- Job: hold a suction cup at the tip of a soft robot arm.
- Datum: the arm's end plate, z outward along the arm.
- End plate: four pilot holes for 2.9 mm screws at radius 26, 90 degrees apart, and a 14 mm bore in the middle, through which a 4 mm air tube arrives.
- Cup: on a hollow M6 stem, 44 long, with two nuts 10 across flats and 3 high. The stem's inner end has a 6 mm barb for the tube. The cup's distance must be adjustable.
- Both the tube and the inner nut must be reachable with the frame in place.
- Load: a 50 g sample, and light knocks.
- Every gram here is carried by the whole arm.
- Quantity: five a year.

Fingers and a spanner must get at the tube and the inner nut, so the frame is an open cage: two end walls of 4 mm joined by four corner bars of 5 x 5 mm. Half a newton of sample does not size these bars, and leaving the sides open also saves weight at the tip.

The cage is 36 mm square and 40 mm long. With half of the stem inside, its barb ends 12 mm above the end plate, which leaves room to push the tube on. The outer wall has a 6.4 mm hole. The stem is clamped there between its two nuts, and turning them sets the cup's distance. A 6 mm hole in the inner wall passes the tube.

Four ears reach out to the screws at radius 26. That puts the screws 8 mm outside the cage, so a driver passes straight down beside it.

For five a year, sintered nylon makes the cage in one piece, built with its ears down.

The model, in CadQuery:

```python
"""Tool frame."""

import cadquery as cq

M3_FREE = 3.4
FRAME_W = 36
FRAME_L = 40
FRAME_BAR = 5
FRAME_END = 4
FRAME_SCREW_R = 26
STEM_D = 6
LOW = (True, True, False)


def make_tool_frame():
    """An open cage on four ears; the cup's stem is clamped in its end."""
    inside = FRAME_W - 2 * FRAME_BAR
    opening = FRAME_L - 2 * FRAME_END
    base = cq.Workplane("XY")
    above_base = cq.Workplane("XY", origin=(0, 0, FRAME_END))
    top_plate = cq.Workplane("XY", origin=(0, 0, FRAME_L - FRAME_END))

    frame = (
        base.box(FRAME_W, FRAME_W, FRAME_L, centered=LOW)
        .edges("|Z or >Z")
        .fillet(1)
        .cut(above_base.box(inside, FRAME_W, opening, centered=LOW))
        .cut(above_base.box(FRAME_W, inside, opening, centered=LOW))
    )
    for angle in (0, 90):
        ears = cq.Workplane("XY").slot2D(2 * FRAME_SCREW_R + 10, 10, angle)
        frame = frame.union(ears.extrude(FRAME_END))

    return (
        frame.copyWorkplane(cq.Workplane("XY"))
        .polarArray(FRAME_SCREW_R, 0, 360, 4)
        .circle(M3_FREE / 2)
        .cutBlind(FRAME_END)
        .copyWorkplane(cq.Workplane("XY"))
        .circle(STEM_D / 2)
        .cutBlind(FRAME_END)
        .copyWorkplane(top_plate)
        .circle((STEM_D + 0.4) / 2)
        .cutBlind(FRAME_END)
    )


result = make_tool_frame()
```
